This is the mast of a truck's sensor tower: it carries the touch screen, the navigation lidar and a hood with cameras, and hides their cables. Heights count from the foot plate it is welded to, depths from its middle, positive to the rear.

On the front: the screen's case, four M5 screws on 90 x 100 centred at 249, cable at 220. The lidar's cradle, four M5 on 76 x 50 centred at 380, cable at 380. The hood's cable enters at 505. The hood's cheeks are 140 apart and clasp the sides, with M5 screws at depth 0, heights 450 and 530. An aerial with an M12 x 1 stem screws into each side at depth 15, height 572. The hood's roof is at 608.

The plastic cap below has a notch 150 wide that ends 40 in front of the post's middle. Cables leave through a 110 x 44 slot in the foot plate. People will lean on the tower, say 500 N at the top, and the lidar must not sway. We need 400 a year.

Cables inside and flat faces outside call for a box section, sawn to length. The hood's cheeks set the width at 140. A depth of 70 passes the cap's notch with 5 to spare, and the 130 x 60 inside clears the whole cable slot.

Strength is easy: 500 N at the top gives 300 N m / 47,500 mm³ = 6 MPa, and the post bends by about 0.1, which the lidar won't notice. The 5 mm wall is there for the threads. It gives an M5 screw six turns, so nobody has to reach a nut inside the tube.

The post is 602 long and ends 6 under the hood's roof. The front wall has eight M5 threads and three 25 holes for rubber bushes, so each cable enters beside its own unit. The sides are drilled straight across, for four M5 threads and the two aerials. S235 box section is easy to weld to the foot plate.

The model, in build123d:

```python
"""Post."""

from build123d import *

BULKHEAD_TOP = 1440
TOP_TIE_T = 20
TOP_TIE_Z = BULKHEAD_TOP + TOP_TIE_T
POST_W = 140
POST_D = 70
POST_WALL = 5
POST_R = 8
POST_Y = -55
POST_TOP = 2072
POST_FOOT_T = 10
POST_FOOT = TOP_TIE_Z + POST_FOOT_T
SCREEN_Z = 1719
CASE_BOLTS = (90, 100)
CASE_WAY_Z = 1690
CRADLE_Z = 1850
CRADLE_BOLTS = (76, 50)
HOOD_SCREWS, AERIAL_AT = [(-55, 1920), (-55, 2000)], (-40, 2042)
HEAD_WAY_Z = 1975
RIGHT = (1, 0, 0)
BACK = (0, 1, 0)
CUT = Mode.SUBTRACT


def grid(centre, pitch):
    """The corners of a bolt pattern."""
    return sorted({(centre[0] + i * pitch[0] / 2, centre[1] + j * pitch[1] / 2) for i in (-1, 1) for j in (-1, 1)})


def rod(d, at, way, length, mode=Mode.ADD):
    add(Solid.make_cylinder(d / 2, length, Plane(at, z_dir=way)), mode=mode)


CASE_SCREWS, CRADLE_SCREWS = grid((0, SCREEN_Z), CASE_BOLTS), grid((0, CRADLE_Z), CRADLE_BOLTS)
POST_WAYS = (CASE_WAY_Z, CRADLE_Z, HEAD_WAY_Z)
POST_WAY_D = 25

with BuildPart() as post:
    with BuildSketch():
        RectangleRounded(POST_W, POST_D, POST_R)
        RectangleRounded(POST_W - 2 * POST_WALL, POST_D - 2 * POST_WALL, POST_R - POST_WALL, mode=CUT)
    extrude(amount=POST_TOP - POST_FOOT)
    for d, points in ((5, CASE_SCREWS + CRADLE_SCREWS), (POST_WAY_D, [(0, z) for z in POST_WAYS])):
        for x, z in points:
            rod(d, (x, -POST_D / 2, z - POST_FOOT), BACK, POST_WALL, CUT)
    for d, (y, z) in [*((5, p) for p in HOOD_SCREWS), (12, AERIAL_AT)]:
        rod(d, (-POST_W / 2, y - POST_Y, z - POST_FOOT), RIGHT, POST_W, CUT)

result = post.part
```
